This is the front half of a tilting camera's housing on a small quadcopter. Datum: middle of the tilt axis; x left, y up, z ahead.

- Turns in 6.2 mm seats in two cheeks, whose inner faces are at x ±14.2; 0 to 95° down.
- A gear at x 16.3 to 21.2 drives it with up to 20 N mm. Its bore is 3.9 mm with a flat 1.35 mm from the axis, for a press fit of 0.1 mm.
- Camera module: lens 6.7 mm in diameter on an 8 mm square holder, axis at (−6, 0.3), lens face at z 12.1. The holder's shoulder, at z 4.95, sets its depth and must keep the picture level.
- A second, equal-looking window at (6, 0.3), without a camera.
- A 1.2 mm front plate with 7.5 mm cover glasses, glued in flush.
- Rear half: meets at z 0; 1.4 mm screws at (4.4, 5.5) and (0.6, −5.5), entering 4.1 mm.
- The floor is 22.6 mm below the axis.
- 100,000 a year; straight-opening mould.

With the joint on the tilt axis, this half pulls straight out of its mould. It is ABS, injection moulded, with 1.0 mm walls.

Each trunnion is 6.0 mm round, and half of it belongs to this piece. It is cored to 3.8 mm, so its wall stays near the housing's. The gear's shaft is not split: all of it stands on this half, so the torque does not cross the joint. It meets the trunnion over only half its 4 mm section, where 20 N mm gives about 2.9 × 20 / 2³ = 7 MPa, which ABS carries.

The face stands 13.6 mm ahead of the axis. Its corners sweep about 16.2 mm, which leaves 6.4 mm to the floor.

Four stepped ribs take the square holder with 0.03 mm above and below. They stop its shoulder and keep it from turning, while the lens passes a 6.8 mm hole. The other window is a shallow blind recess of the same diameter.

The front plate lies in a 1.2 mm recess. A small hole in its middle clears the stub of the plate's gate.

The part in CadQuery (millimetres):

```python
"""Camera front."""

import math
import cadquery as cq

WALL = 0.9
SMALL_WALL = 1.0
RIB = 0.9
DRAFT = 1.0
CORE_DRAFT = 0.6  # on ribs and bosses; the bores are straight
COVE = 0.45  # radius of inside corners
SMALL = dict(pilot=1.1, boss=3.2)
BARREL_R, BARREL_HALF, FACE_AHEAD = 9.6, 13.9, 13.6
FACE = [(0, -9.5, 60), (12.1, -8.8, 2.6), (13.1, 0, 30), (12.1, 8.8, 2.6), (0, 9.5, 60)]
LENS_X = 6
LENS_UP = 0.3
LENS_D = 6.8
WINDOW_T = 1.2
JOURNAL_D, JOURNAL_BORE, JOURNAL_END = 6, 3.8, 16.2
CAMERA_SCREWS = [(4.4, 5.5), (0.6, -5.5)]
FRONT_CAMERA = (LENS_D - 0.1, 11, 8)
HOLDER_AT, HOLDER_PLAY, LENS_SUNK = 0.65, 0.03, 0.3  # the holder's shoulder lies at that share of the length
GEAR_X = 19.9
GEAR_W = 1.3
WHEEL_SEAT = (4, 1.4)
GATE_POCKET_D = 2.2


def slope(angle):
    return math.tan(math.radians(angle))


def both(half):
    """A whole outline from its half at +x."""
    return [*half, *((-x, y, r) for x, y, r in reversed(half) if x)]


def outline(corners, z=0, inset=0):
    """A closed wire at height z through convex corners (x, y, radius), moved inward by inset."""
    points, bends = [cq.Vector(x, y) for x, y, _ in corners], []
    ways = [(b - a).normalized() for a, b in zip(points, points[1:] + points[:1])]
    for k, (point, (_, _, r)) in enumerate(zip(points, corners)):
        a, b = ways[k - 1], ways[k]
        half = a.getAngle(b) / 2
        inward = cq.Vector(-a.y - b.y, a.x + b.x).normalized()
        point, r = point + inward * (inset / math.cos(half)), r - inset
        run = r * math.tan(half)
        bends.append((point - a * run, point + inward * (r * (1 / math.cos(half) - 1)), point + b * run))
    wire = cq.Workplane("XY", origin=(0, 0, z)).moveTo(bends[-1][2].x, bends[-1][2].y)
    for start, middle, end in bends:
        wire = wire.lineTo(start.x, start.y).threePointArc((middle.x, middle.y), (end.x, end.y))
    return wire.wire()


def peg(x, y, d, root, tip, draft=CORE_DRAFT):
    """A round boss or core pin of diameter d at its tip, growing by the draft toward its root."""
    at, way, length = cq.Vector(x, y, root), cq.Vector(0, 0, tip - root), abs(tip - root)
    if draft:
        return cq.Workplane(obj=cq.Solid.makeCone(d / 2 + length * slope(draft), d / 2, length, at, way))
    return cq.Workplane(obj=cq.Solid.makeCylinder(d / 2, length, at, way))


def rod(d, x0, x1):
    """A round bar along the x axis."""
    return cq.Workplane(obj=cq.Solid.makeCylinder(d / 2, abs(x1 - x0), cq.Vector(x0, 0, 0), cq.Vector(x1 - x0, 0, 0)))


def rib(x0, x1, y0, y1, root, tip):
    """A rib that hangs from root and has this plan at its tip."""
    length = root - tip
    growth = 2 * length * slope(CORE_DRAFT)
    return (
        cq.Workplane("XY")
        .rect(abs(x1 - x0) + growth, abs(y1 - y0) + growth)
        .extrude(length, taper=CORE_DRAFT)
        .rotate((0, 0, 0), (1, 0, 0), 180)
        .translate(((x0 + x1) / 2, (y0 + y1) / 2, root))
    )


def pilot(screw, x, y, mouth, floor):
    """The core hole for a screw, with its lead-in."""
    way = math.copysign(0.3, floor - mouth)
    return peg(x, y, screw["pilot"], mouth, floor, 0).union(peg(x, y, screw["pilot"], mouth - way / 3, mouth + way, 40))


def inside_corners(body, feature=None):
    """The sharp inside corners of a solid: all of them, or those round this feature of it."""
    solid = body.solids().val()
    box = None if feature is None else feature.val().BoundingBox()

    def near(point):
        return box is None or (
            box.xmin - 0.01 < point.x < box.xmax + 0.01
            and box.ymin - 0.01 < point.y < box.ymax + 0.01
            and box.zmin - 0.01 < point.z < box.zmax + 0.01
        )

    def inside(edge):
        point, faces = edge.positionAt(0.5), edge.ancestors(solid, "Face").Faces()
        if len(faces) != 2 or not near(point):
            return False
        a, b = [face.normalAt(point) for face in faces]
        # beside an inside corner there is material along a - b, beside an outside one there is none
        return a.cross(b).Length > 0.3 and solid.isInside(point + (a - b) * 0.02)

    return body.edges().filter(inside)


def footed(feature, z):
    """A rib whose root is rounded into the flat wall above height z."""
    box = feature.val().BoundingBox()
    wall = cq.Workplane("XY", origin=(box.center.x, box.center.y, z)).box(
        box.xlen + 2, box.ylen + 2, WALL, centered=(True, True, False)
    )
    return inside_corners(wall.union(feature)).fillet(COVE).cut(wall)


def camera_form(inset):
    """The front half of the housing."""
    ends = (
        cq.Workplane("XY", origin=(0, 0, -inset))
        .rect(2 * (BARREL_HALF - inset), 2 * (12 - inset))
        .extrude(14 + inset, taper=DRAFT)
    )
    barrel = rod(2 * (BARREL_R - inset), -20, 20).intersect(ends)
    top = FACE_AHEAD - inset * (1 + WINDOW_T / SMALL_WALL)
    face = outline(both(FACE), -inset, inset).extrude(top + inset, taper=1.2)
    if not inset:
        face = face.faces(">Z").edges().fillet(0.4)
    return barrel.union(face)


def journals():
    """Half of each cored trunnion; the left one is closed at its end."""
    half = cq.Workplane("XY").box(60, 18, 9, centered=(True, True, False))
    return [rod(JOURNAL_D, s * (BARREL_HALF - 0.7), s * JOURNAL_END).intersect(half) for s in (1, -1)]


def journal_bore():
    return rod(JOURNAL_BORE, -20, JOURNAL_END - 1.2)


def d_shaft(seat, x0, x1):
    """A shaft along x with its flat toward +y."""
    return rod(seat[0], x0, x1).intersect(
        cq.Workplane("XY", origin=(x0, -9, -9)).box(x1 - x0, 9 + seat[1], 18, centered=False)
    )


WINDOW_INSET, LENS_AHEAD = 1.3, FACE_AHEAD - WINDOW_T - LENS_SUNK


def holder_ribs(back):
    """Four stepped ribs that stop the camera module on its shoulder and keep its picture level."""
    half, shoulder = FRONT_CAMERA[2] / 2 + HOLDER_PLAY, LENS_AHEAD - HOLDER_AT * FRONT_CAMERA[1]
    ribs = [
        footed(rib(x - RIB / 2, x + RIB / 2, way * (half - 0.8), way * 10, back + 0.5, shoulder - 2), back)
        for x in (half - 0.9, 0.9 - half)
        for way in (1, -1)
    ]
    lead_in = cq.Workplane("XY", origin=(0, 0, shoulder - 2.1)).rect(10, 2 * half + 1).extrude(0.8, taper=35)
    seat = cq.Workplane("XY", origin=(0, 0, shoulder - 3)).rect(2 * half, 2 * half).extrude(3).union(lead_in)
    form = camera_form(WALL / 2)
    return [piece.cut(seat).translate((-LENS_X, LENS_UP, 0)).intersect(form) for piece in ribs]


back = FACE_AHEAD - SMALL_WALL - WINDOW_T
cavity = camera_form(SMALL_WALL)
front = camera_form(0).cut(cavity)
for x, y in CAMERA_SCREWS:
    boss = peg(x, y, SMALL["boss"], back + 0.5, 0).union(rib(x - 0.5, x + 0.5, y, y * 1.58, back + 0.5, 0))
    front = front.union(boss)
front = inside_corners(front, cavity).fillet(COVE)

for piece in [*journals(), *holder_ribs(back), d_shaft(WHEEL_SEAT, JOURNAL_END, GEAR_X + GEAR_W - 0.1)]:
    front = front.union(piece)
front = front.union(peg(-LENS_X, LENS_UP, LENS_D + 2 * SMALL_WALL, back + 0.5, back - 2))
front = front.union(peg(LENS_X, LENS_UP, LENS_D + 2 * SMALL_WALL, back + 0.5, back - 1.4))

front = front.cut(journal_bore())
front = front.cut(outline(both(FACE), FACE_AHEAD - WINDOW_T, WINDOW_INSET - 0.05).extrude(WINDOW_T + 1))
front = front.cut(peg(-LENS_X, LENS_UP, LENS_D, 0, FACE_AHEAD, 0))
front = front.cut(peg(LENS_X, LENS_UP, LENS_D, back - 0.4, FACE_AHEAD, 0))
for x, y in CAMERA_SCREWS:
    front = front.cut(pilot(SMALL, x, y, 0, 6))
front = front.cut(peg(-LENS_X, LENS_UP, LENS_D, back - 2.1, back - 1.6, 35))
front = front.cut(peg(0, 0, GATE_POCKET_D, back - 1, FACE_AHEAD, 0))  # takes the vestige of the front plate's gate
front = front.union(peg(LENS_X, LENS_UP, 2.6, back - 0.5, back + 0.3, 60))  # the left eye is a dummy

result = front
```
